- Locks a spindle shaft at standstill: air drives it inward 3 mm, and a spring lifts it back.
- Datum: shaft axis; heights are radial.
- Shaft: 24.4 mm across here, with 4.5 mm pockets whose floor is at 9.5 mm and whose full width begins at 11.7 mm.
- Guide: 4 mm bore from 12.8 to 14.8 mm; above it a 6.4 mm spring well up to 21 mm, where the guide's top face stops the inward stroke.
- Cylinder: 8 mm bore, closed at 28.6 mm, which stops the return. A 1.5 mm air port enters from the side at 27.5 mm.
- Spring: 6 mm outside, 4.9 mm inside, 6 to 9 N.
- Air 0.54 to 0.64 MPa; side load 171 N at the pocket.
- 300 a year.

Pin and piston are one turned piece, which keeps them in line with each other. The pin is 3.97 mm across and passes through the spring. At rest its tip is at 13 mm, 0.8 mm clear of the shaft; locked, it is at 10 mm, 0.5 mm off the pocket's floor.

The 171 N acts 1.1 mm below the guide and bends the pin to about 31 MPa. Wear at the pocket's edge matters more, so it is stainless 420, hardened and ground where it slides.

The piston is 7.94 mm across and 3.2 mm long, with one groove for a 1 mm O-ring, cut for a light 13% squeeze to keep friction low. 0.54 MPa gives 27 N.

A 5 mm boss on top, 1.4 mm high, meets the cylinder's end first. It holds the crown low enough to leave most of the side port open, so air can start the stroke, while the O-ring stays below the port.

The model, in CadQuery:

```python
"""Stopper piston, drawn along y from the pin's tip, with +y away from the shaft. At rest y = 0 lies 13 mm from the shaft's axis."""

import cadquery as cq

EDGE = 0.3
SLIP = 0.03
SLIDING_SEAL_DEPTH = 0.87
SEAL_GROOVE_W = 1.5
JOURNAL_D = 25
STOPPER_Z = 19
GASKET_T, GASKET_SQUEEZE = 0.5, 0.1  # it keeps the cutting water out of the shaft's bore
STOPPER_CAP_Z = STOPPER_Z + GASKET_T - GASKET_SQUEEZE
CYLINDER_D = 8
CYLINDER_L = 9.2
STROKE = 3
PIN_D, PIN_GAP, PISTON_L, PISTON_BOSS_D = 4, 0.5, 3.2, 5
GUIDE_STOP_L = 2
PIN_Z = JOURNAL_D / 2 + PIN_GAP
PIN_L = STOPPER_Z + GUIDE_STOP_L + STROKE - PIN_Z

PISTON_H = STOPPER_CAP_Z + CYLINDER_L - PIN_Z
PIN_R = (PIN_D - SLIP) / 2
PISTON_R = CYLINDER_D / 2 - SLIP
BOSS_R = PISTON_BOSS_D / 2
PISTON_END = PIN_L + PISTON_L
GROOVE_R = CYLINDER_D / 2 - SLIDING_SEAL_DEPTH
GROOVE_START = PIN_L + (PISTON_L - SEAL_GROOVE_W) / 2

# (radius, station) from start to end, with a chamfer on every outer corner
PISTON_OUTSIDE = [
    (0, 0),
    (PIN_R - EDGE, 0),
    (PIN_R, EDGE),
    (PIN_R, PIN_L),
    (PISTON_R - EDGE, PIN_L),
    (PISTON_R, PIN_L + EDGE),
    (PISTON_R, PISTON_END - EDGE),
    (PISTON_R - EDGE, PISTON_END),
    (BOSS_R, PISTON_END),
    (BOSS_R, PISTON_H - EDGE),
    (BOSS_R - EDGE, PISTON_H),
    (0, PISTON_H),
]

piston_groove = (
    cq.Workplane("XY")
    .moveTo(GROOVE_R, GROOVE_START)
    .rect(CYLINDER_D, SEAL_GROOVE_W, centered=False)
    .revolve(360, (0, 0, 0), (0, 1, 0))
)

piston = (
    cq.Workplane("XY")
    .polyline(PISTON_OUTSIDE)
    .close()
    .revolve(360, (0, 0, 0), (0, 1, 0))
    .cut(piston_groove)
)

result = piston
```
